A painting robot's upper arm has a cable channel along one side. It needs a lid that comes off for service and keeps solvent vapour out.

- The arm's rim is a tapering beam between two round ends, 1,400 mm apart: radius 204 mm at the shoulder and 139 mm at the elbow. Beam half width: 196 mm falling to 131. The rim is 14 mm wide.
- A foam seal, 2 mm thick when squeezed, lies on the rim.
- Three cable clamps, 450, 700 and 950 mm from the shoulder, stand 3 mm proud of the rim. Keep at least 5 mm from them.
- Air inside: up to 5 kPa above the booth.
- Overspray, thinner and wiping by hand; nothing should catch a cloth.
- Foam and paint insulate the lid, and a charged lid can spark in solvent vapour: two of its screws must earth it to the arm.
- Quantity: 400 a year.

A lid 1,743 mm long and 408 wide is too big for a die at 400 a year, so I sand cast it in A356, face the rim on a gantry mill and paint it. The seats of two screws, one at each end, stay bare: a serrated contact washer under each head earths the lid through the screw.

It is 19 mm high. A recess 9 mm deep leaves a 10 mm roof and, with the 2 mm seal, 8 mm over the cable clamps. The rim is 15 mm wide at its face and widens inward, which gives the core its draft.

The air pushes with about 0.55 m² x 5 kPa = 2.8 kN. Twenty-six M5 screws share this at 106 N each. Their number comes from the soft seal, which must stay evenly squeezed: the widest step between screws is about 190 mm. The heads sink into counterbores 11 mm deep, and the outer edge has a 1 mm radius for a cloth to slide over. Each counterbore comes within 2 mm of the edge, so a larger radius would run into it: one of 8 mm would leave 26 sharp lips of about 38 degrees, 3 mm below the top, to catch the cloth. The mouths of all 26 lie in the flat top and are rounded to 0.4 mm before the lid is painted.

The model, in CadQuery:

```python
"""Arm cover."""

import math
import cadquery as cq

UPPER_ARM = 1400
DRAFT = math.tan(math.radians(1.5))
CLEAR = {3: 3.4, 4: 4.5, 5: 5.5, 6: 6.6, 8: 9, 10: 11, 12: 13.5, 16: 17.5, 20: 22}
ARM_WALL = 14
DRUM_R = 204
BARREL_R = 139
BEAM_R = (196, 131)
COVER_H, COVER_T = 19, 10
EDGE_R, MOUTH_R = 1, 0.4  # of the outer edge, which stays clear of the counterbores, and of their mouths


def polar(r, angle):
    return (r * math.cos(math.radians(angle)), r * math.sin(math.radians(angle)))


def both(points):
    """The points and, backward, their mirror images across x."""
    return list(points) + [(x, -y) for x, y in points[::-1] if y]


def beam_half(x):
    return BEAM_R[0] + (BEAM_R[1] - BEAM_R[0]) * x / UPPER_ARM


def beam(x0, x1, by):
    return both([(x0, by - beam_half(x0)), (x1, by - beam_half(x1))])


def arm_outline(by=0.0):
    corners = beam(0, UPPER_ARM, by)
    return (
        cq.Sketch()
        .polygon(corners + corners[:1])
        .circle(DRUM_R - by)
        # turned so that the circle's seam lies inside the beam
        .push([cq.Location((UPPER_ARM, 0, 0), (0, 0, 1), 180)])
        .circle(BARREL_R - by)
        .reset()
        .clean()
        .vertices()
        .fillet(60 + by)
        .reset()
    )


COVER_SCREWS = both([*[polar(DRUM_R - 7, a) for a in (-160, -120)], *[(x, 7 - beam_half(x)) for x in range(90, 1300, 150)],
                     *[(UPPER_ARM + x, y) for x, y in (polar(BARREL_R - 7, a) for a in (-80, -27))]])


def cover_room():
    sections = [arm_outline(ARM_WALL + 1 + z / 4).moved(cq.Location((0, 0, z))) for z in (-4, COVER_H - COVER_T)]
    return cq.Workplane("XY").placeSketch(*sections).loft(ruled=True).edges(">Z").fillet(5)


def cover_skin():
    sections = [arm_outline(z * DRAFT).moved(cq.Location((0, 0, z))) for z in (0, COVER_H)]
    return cq.Workplane("XY").placeSketch(*sections).loft(ruled=True).edges(">Z").fillet(EDGE_R)


cover = (
    cover_skin()
    .cut(cover_room())
    .copyWorkplane(cq.Workplane("XY", origin=(0, 0, COVER_H)))
    .pushPoints(COVER_SCREWS)
    .cboreHole(CLEAR[5], 10, 11)
)

# mouths of the counterbores: the smallest circles of the top face
result = (
    cover.faces(">Z")
    .edges("%CIRCLE")
    .edges(cq.selectors.RadiusNthSelector(0))
    .fillet(MOUTH_R)
)
```
